Current enters a robot cleaner through flat pads that sprung contacts press on. The same pad serves under the body, for charging, and on the dust bin's lid, for the fan.
- Datum: the pad's centre, on the outer face of its wall.
- Wall: plastic, 2.5 mm thick, with two slots 1 × 5.8 mm, centred 10.4 mm to either side. A lead is soldered on behind.
- Charging contacts may land 7 mm off centre in any direction. The raised land for the pad is 23.5 mm wide across the line of the slots.
- Current: 0.6 A at 19 V charging, 0.85 A at 14.4 V for the fan.
- Rubbed at every docking; damp floors.
- Four in each cleaner: 240,000 a year.

At 240,000 a year a sheet part stamped across a strip fits well. Brass C260, 0.3 mm thick, conducts, bends sharply and solders. Nickel plating protects the face from damp and rubbing.

The pad is 17 mm wide and 21 mm long over the bends of its tabs. Its flat part reaches 9.9 mm along and 8.5 mm across from the centre, so a contact 7 mm off still lands on it. The corners are rounded by 1.5 mm.

A tab 5 mm wide at each end drops through its slot and is folded outward behind the wall by 2 mm. The two tabs hold the pad without glue or screws, and either one takes the lead. Their section of 5 × 0.3 = 1.5 mm² is ample for 0.85 A.

The model, in build123d:

```python
"""Contact pad."""

import math
from build123d import *

WALL = 2.5
DRAFT = 0.6
PAD_L = 21
PAD_W = 17
PAD_T = 0.3
PAD_TAB_W, PAD_TAB_L, PAD_BEND, PAD_R = 5, 2, 0.3, 1.5


def outline(*corners):
    """A polygon of (x, y) corners; a third number rounds that corner."""
    with BuildSketch() as sketch:
        points = [c[:2] for c in corners]
        area = sum(a[0] * b[1] - a[1] * b[0] for a, b in zip(points, points[1:] + points[:1]))
        Polygon(*(points if area > 0 else points[::-1]), align=None)
        for corner in (c for c in corners if len(c) > 2 and c[2]):
            fillet(sketch.vertices().sort_by_distance((*corner[:2], 0))[0], corner[2])
    return sketch.face()


def rect(x0, y0, x1, y1, r=0):
    return outline((x0, y0, r), (x1, y0, r), (x1, y1, r), (x0, y1, r))


def centred(at, length, width, r=0):
    return rect(at[0] - length / 2, at[1] - width / 2, at[0] + length / 2, at[1] + width / 2, r)


def prism(face, z0, z1, draft=DRAFT, on=Plane.XY):
    """The face drawn from z0 to z1 of a plane, narrowing by the draft."""
    base, way = face if face.normal_at().Z > 0 else -face, Vector(0, 0, abs(z1 - z0))
    solid = Solid.extrude_taper(base, way, draft) if draft else Solid.extrude(base, way)
    return on.location * Pos(0, 0, z0) * (solid if (solid.center().Z > 0) == (z1 > z0) else solid.mirror(Plane.XY))


def put(*solids):
    add([s for shape in solids for s in shape.solids()])


ALONG = Plane((0, 0, 0), (1, 0, 0), (0, -1, 0))  # sketches of (x, z), drawn toward -y
PAD_TAB_REACH = WALL + PAD_TAB_L + PAD_T - (2 - math.pi / 2) * (PAD_BEND + PAD_T / 2)


def pad_section(folded):
    """Half of a contact pad and its tab in section; the tab is folded over behind the wall."""
    x, t, r = PAD_L / 2, PAD_T, PAD_BEND
    if folded:
        tab = [(x, WALL, r), (x + PAD_TAB_L, WALL), (x + PAD_TAB_L, WALL + t), (x - t, WALL + t, r + t)]
    else:
        tab = [(x, PAD_TAB_REACH), (x - t, PAD_TAB_REACH)]
    return outline((0, -t), (x, -t, r + t), *tab, (x - t, 0, r), (0, 0))


folded = True

with BuildPart() as pad:
    put(prism(centred((0, 0), PAD_L - 2 * (PAD_BEND + PAD_T), PAD_W, PAD_R), -PAD_T, 0, 0))
    tab = prism(pad_section(folded), -PAD_TAB_W / 2, PAD_TAB_W / 2, 0, ALONG)
    put(tab, Rot(0, 0, 180) * tab)

result = pad.part
```
